Design the side plate that joins the robot's square wrist tube to the wrist's pitch joint. Both lie against its right face. We need 100 a year.

Datum is the pitch axis, u along the tube, v across it. The joint has a 55 mm spigot, 6 long, eight M5 screws on a 65 mm circle from 0°, and four 6 mm dowels on that circle at ±22.5° and 180 ± 22.5°. The tube is 88.9 square, starts at u = 70, and has M6 threads at u = 92, 117 and 142, v = ±30, with 6 mm dowels at (104, -30) and (130, 30). A cable enters the tube at (123, -8) through an M16 gland.

The joint peaks at 433 N·m. The harder case is a disruptor shot: 2.3 kN backward along a line 227 mm to the right of the plate's right face.

The shot bends the plate out of its own plane, so thickness settles it. With 22 mm the force acts 238 mm from mid-plate and gives about 545 N·m. Across the full 84.9 mm width that is 80 MPa, and through the first pair of screw holes 94 MPa, against a yield near 240. At 12.7 mm it would be 280 MPa and the plate would bend for good.

I mill it from 6061 plate: a 116 mm disc round the joint, running into a bar that ends at u = 152. The bar is 4 mm narrower than the tube, and its corners are blended to 10 mm.

The 55 mm bore centres on the joint's spigot. Four dowels share the pitch torque: 433/(4 × 0.0325) = 3.3 kN each. For that, their holes are reamed through plate and joint clamped in line; the joint's are then opened to a slip fit, and the two stay a pair. Six 6.6 mm holes and two tight dowel holes fix the tube. The gland screws into an M16 thread straight through the plate.

The part in CadQuery (millimetres):

```python
"""Wrist cheek."""

import math
import cadquery as cq

TIGHT = 0.03
CLEAR = {3: 3.4, 4: 4.5, 5: 5.5, 6: 6.6, 8: 9, 10: 11}
PEG = 6
SMALL_RING = {"bore": 55, "inner_pcd": 65, "screws": 8}
TUBE = 88.9
CHEEK_R, CHEEK_TO, CHEEK_SCREWS = 58, 152, [(u, v) for u in (92, 117, 142) for v in (-30, 30)]
CHEEK_T, CHEEK_PEGS = 22, [(104, -30), (130, 30)]
BLOCK_AT = (123, -8)


def polar(r, angle):
    return r * math.cos(math.radians(angle)), r * math.sin(math.radians(angle))


def pivot_pegs(bearing):
    """Four dowels between the inner ring's screws carry the joint's torque."""
    return [polar(bearing["inner_pcd"] / 2, a + s * 180 / bearing["screws"]) for a in (0, 180) for s in (-1, 1)]


cheek = (
    cq.Workplane("XY")
    .circle(CHEEK_R)
    .extrude(CHEEK_T)
    .union(cq.Workplane("XY").box(CHEEK_TO, TUBE - 4, CHEEK_T, centered=(False, True, False)))
    .edges("|Z")
    .fillet(10)
)

cheek = (
    cheek.faces(">Z")
    .workplane(origin=(0, 0, CHEEK_T))
    .hole(SMALL_RING["bore"])
    .polarArray(SMALL_RING["inner_pcd"] / 2, 0, 360, SMALL_RING["screws"])
    .hole(CLEAR[5])
    .pushPoints(pivot_pegs(SMALL_RING))
    .hole(PEG - TIGHT)
    .pushPoints(CHEEK_SCREWS)
    .hole(CLEAR[6])
    .pushPoints(CHEEK_PEGS)
    .hole(PEG - TIGHT)
    .pushPoints([BLOCK_AT])
    .hole(16)
)

result = cheek
```
